This is the backbone of a pipetting robot's overhanging arm. Datum is the front lower corner of the carriage plate's left face; the plate is 109 long and 22 thick. On the right face lies a 15 mm miniature rail, 310 long, 58 up, from 296.5 ahead to 13.5 behind. Above it sit an idler bracket (M4, 287.5 ahead, 81 and 91 up), a motor bracket (M4, 14.5 and 30.5 behind, 85 up), stop rings (M3, 272.5 and 2.5 ahead, 85 up) and, on top at 96, a switch (M3, 5 ahead). The cover's wall is 12 left of datum, its lower edge 29 up, with M3 screws at 67.5. From 3 ahead rearward that wall ends at 62.5. Below it, from 2.5 ahead, stands a 1 mm housing sheet, its outer face 11 left and its top at 62, with an M3 screw 15.5 behind, 22 up. Tips push up with 150 N, 273.5 ahead and 33.5 left. Build 150 yearly.

A plate on edge puts its depth where the load bends it. At 12 x 67 the arm's root carries 150 × 273.5 = 41 N m at about 5 MPa, and the tip bends 0.05 mm. It is weaker in twist, because the load hangs beside it; that is the price of a slim arm.

Behind the carriage's front edge the plate steps down to cover the carriage plate's side. Two 4 mm dowels, 28 apart, could carry the whole moment there: 48 N m / 28 mm = 1.7 kN. Three M5 screws clamp it.

Milled from 6061, the rail face, outline, dowel holes and through threads come from one set-up. Two more dowels stand out under the rail, which lies on them and so takes its direction from them. The left face is relieved 2 mm for the housing sheet, and the underside of the arm is flush with the cover's edge.

CAD program (FreeCAD, mm):

```python
"""Spine. Its zero lies on the rail face, at the arm's front end and the rail's middle height: 300.5 ahead of the brief's datum and 58 up. X points right, Y rearward and Z up."""

import math
import FreeCAD as App
import Part
from FreeCAD import Vector

X, Z = Vector(1, 0, 0), Vector(0, 0, 1)


class Screws:
    """A pattern of screws: where their heads bear, and the way that their shanks point."""

    def __init__(self, d, length, way, points):
        self.d = d
        self.length = length
        self.way = way
        self.points = points


class Guide:
    """Catalogue sizes of a miniature profile rail and its ball block."""

    def __init__(self, width, height, pitch, block):
        self.width = width
        self.height = height
        self.pitch = pitch
        self.block = block


PITCH = {2.5: 0.45, 3: 0.5, 4: 0.7, 5: 0.8, 6: 1.0, 8: 1.25}
CLEARANCE = {2.5: 2.9, 3: 3.4, 4: 4.5, 5: 5.5, 6: 6.6, 8: 9.0}
COUNTERBORE = {2.5: 5.0, 3: 6.5, 4: 8.0, 5: 9.5, 6: 11.0}
DOWEL = 4
DOWEL_LENGTH = 16
DOWEL_BORE, DOWEL_SLIP = DOWEL - 0.02, DOWEL + 0.02  # reamed for a press fit, and for a push fit
LEAD_IN = 0.5
MGW15H = Guide(42, 9.5, 40, (73.8, 60, 16))
MGN15H = Guide(15, 10, 40, (58.8, 32, 16))
RAIL_SINK = 4.5
SENSOR = (23, 8, 7.4)
SENSOR_HOLE, SENSOR_EYE = 7, 7.5  # screw and sensing spot, either side of the middle
PROFILE = 40
HALF = PROFILE / 2
PAD = (34, 70, 6)
FRAME_Z = PAD[2] + HALF
DECK_T = 6
DECK_Z = FRAME_Z + HALF + DECK_T
BEAM_Y = 344
FOOT_H = 32
POST_Z = (DECK_Z + FOOT_H, 350)
BEAM_Z = POST_Z[1] + HALF
BEAM_TOP = BEAM_Z + HALF
BED_T = 8
RAIL_Z = BEAM_TOP + BED_T
SHEET = 1
PLATE_T = 22  # thickness of the carriage plate
PLATE_Z = (RAIL_Z + MGW15H.block[2], RAIL_Z + MGW15H.block[2] + PLATE_T)
PLATE_Y = (BEAM_Y - 29.5, 423.5)
ARM_X, ARM_HALF, ARM_Z = -218, 37.5, (443, 560)
HOOD_T = 1.5  # of roof and walls, by which a hand may push the arm along
ARM_LEFT = ARM_X - ARM_HALF
TAIL_Z = 476.5
HOUSING_X, HOUSING_Y = (-253, -171), (312, 426)
HOUSING_Z = PLATE_Z[0] + 0.5
COVER_SCREW_Z = 481.5
SPINE_X = (ARM_LEFT + HOOD_T, -242)
SPINE_T = SPINE_X[1] - SPINE_X[0]
SPINE_Y, SPINE_Z = (14, PLATE_Y[1]), (ARM_Z[0], 510)  # flush with the cover's edge, so that the head bracket rises under a broad flat
Y_RAIL, Y_RAIL_Z = (18, 328), 472
Y_RAIL_HOLES = [sum(Y_RAIL) / 2 + (k - 3.5) * MGN15H.pitch for k in range(8)]
BRACKET_T = 6
BELT_X = -248
IDLER_Y = 27
LUG_Y = (230, 254)
RING_D, RING_L, RING_Z, RING_Y = 10, 8, 499, (42, 312)
Y_RANGE = [RING_Y[0] + RING_D / 2 - LUG_Y[0], RING_Y[1] - RING_D / 2 - LUG_Y[1]]
Y_SENSOR_Y = sum(LUG_Y) / 2 + Y_RANGE[1] + SENSOR_EYE
SPINE = Vector(SPINE_X[1], SPINE_Y[0], Y_RAIL_Z)  # the piece's own zero in the machine
SPINE_SCREWS = Screws(5, 16, X, [(SPINE_X[1] - 4.5, y, sum(PLATE_Z) / 2) for y in (334, 397, 417.5)])
SPINE_DOWELS = [(SPINE_X[1] - DOWEL_LENGTH / 2, y, sum(PLATE_Z) / 2) for y in (348, 376)]
Y_RAIL_SCREWS = Screws(3, 12, -X, [(SPINE_X[1] + MGN15H.height - RAIL_SINK, y, Y_RAIL_Z) for y in Y_RAIL_HOLES])
Y_RAIL_DOWELS = [(SPINE_X[1], y, Y_RAIL_Z - (MGN15H.width + DOWEL) / 2) for y in (Y_RAIL_HOLES[0], Y_RAIL_HOLES[-1])]
IDLER_PLATE_SCREWS = Screws(4, 14, -X, [(SPINE_X[1] + BRACKET_T, IDLER_Y, z) for z in (495, 505)])  # their cones hold the plate against the belt's pull
TENSION_SCREWS = Screws(4, 14, -X, [(SPINE_X[1] + BRACKET_T + 0.8, y, RING_Z) for y in (329, 345)])
RING_SCREWS = Screws(3, 16, -X, [(SPINE_X[1] + SHEET + RING_L, y, RING_Z) for y in RING_Y])
Y_SENSOR_SCREW = Screws(3, 10, -Z, [(BELT_X, Y_SENSOR_Y + SENSOR_HOLE, SPINE_Z[1] + SENSOR[2] - 2.4)])
ARM_LEFT_SCREWS = Screws(3, 6, X, [(ARM_LEFT, y, COVER_SCREW_Z) for y in (25, 120, 220, 321, 419)])  # the pipette passes 1.2 from their heads
HOUSING_LEFT_SCREW = Screws(3, 6, X, [(HOUSING_X[0], 330, 436)])


def outline(x, points):
    """A polygon across X, through (y, z, radius) corners."""
    spots, runs = [Vector(x, y, z) for y, z, radius in points], []
    for k, spot in enumerate(spots):
        radius = points[k][2]
        a = (spots[k - 1] - spot).normalize()
        b = (spots[(k + 1) % len(spots)] - spot).normalize()
        half = a.getAngle(b) / 2
        middle = (a + b).normalize()
        runs.append([spot + a * (radius / math.tan(half)), spot + middle * (radius / math.sin(half) - radius), spot + b * (radius / math.tan(half))])
    edges = []
    for run, after in zip(runs, runs[1:] + runs[:1]):
        edges.append(Part.Arc(*run).toShape())
        edges.append(Part.LineSegment(run[-1], after[0]).toShape())
    return Part.Face(Part.Wire(edges))


def rectangle(x, y, z, radius):
    """A rectangle between two pairs of stations."""
    return outline(x, [(y[i], z[j], radius) for i, j in ((0, 0), (1, 0), (1, 1), (0, 1))])


def bore(part, points, way, d, depth, point=False):
    for p in points:
        start = Vector(p)
        part = part.cut(Part.makeCylinder(d / 2, depth, start, way))
        if point:
            part = part.cut(Part.makeCone(d / 2, 0, d / 2 / math.tan(math.radians(59)), start + way * depth, way))
    return part


def clear(part, screws, grip, sunk):
    """Clearance holes, counterbored by so much."""
    part = bore(part, screws.points, screws.way, CLEARANCE[screws.d], grip)
    return bore(part, screws.points, -screws.way, COUNTERBORE[screws.d], sunk)


def tap(part, screws, through=0):
    """Tapped holes: through to so far past the tips, or blind, with two pitches of thread and two of drilled hole to spare."""
    pitch = PITCH[screws.d]
    part = bore(part, screws.points, screws.way, screws.d, screws.length + (through or 2 * pitch))
    if not through:
        part = bore(part, screws.points, screws.way, screws.d - pitch, screws.length + 4 * pitch, point=True)
    return part


def lead_in(part, points, way, d):
    """The chamfer at the mouth of a seat."""
    for p in points:
        part = part.cut(Part.makeCone(d / 2 + LEAD_IN, d / 2, LEAD_IN, Vector(p), way))
    return part


def seat_bore(part, points, way, d, depth):
    part = bore(part, points, way, d, depth)
    return lead_in(part, points, way, d)


part = outline(SPINE_X[0], [(SPINE_Y[0], SPINE_Z[0], 2), (PLATE_Y[0], SPINE_Z[0], 6.5), (PLATE_Y[0], HOUSING_Z, 2), (SPINE_Y[1], HOUSING_Z, 2), (SPINE_Y[1], SPINE_Z[1], 2), (SPINE_Y[0], SPINE_Z[1], 2)]).extrude(X * SPINE_T)

# relief for the housing's left half
relief = rectangle(SPINE_X[0], (HOUSING_Y[0] - 6, SPINE_Y[1] + 10), (HOUSING_Z - 10, TAIL_Z), 6.5)
part = part.cut(relief.extrude(X * (HOUSING_X[0] + SHEET - SPINE_X[0])))

part = clear(part, SPINE_SCREWS, SPINE_T, SPINE_T)
for screws in (Y_RAIL_SCREWS, IDLER_PLATE_SCREWS, TENSION_SCREWS, RING_SCREWS):
    part = tap(part, screws, through=SPINE_T)
for screws in (ARM_LEFT_SCREWS, HOUSING_LEFT_SCREW, Y_SENSOR_SCREW):
    part = tap(part, screws)
part = seat_bore(part, [Vector(p) + X * (DOWEL_LENGTH / 2) for p in SPINE_DOWELS], -X, DOWEL_SLIP, SPINE_T)
part = seat_bore(part, Y_RAIL_DOWELS, -X, DOWEL_BORE, SPINE_T)

result = part.removeSplitter().translated(-SPINE)
Part.show(result)
```
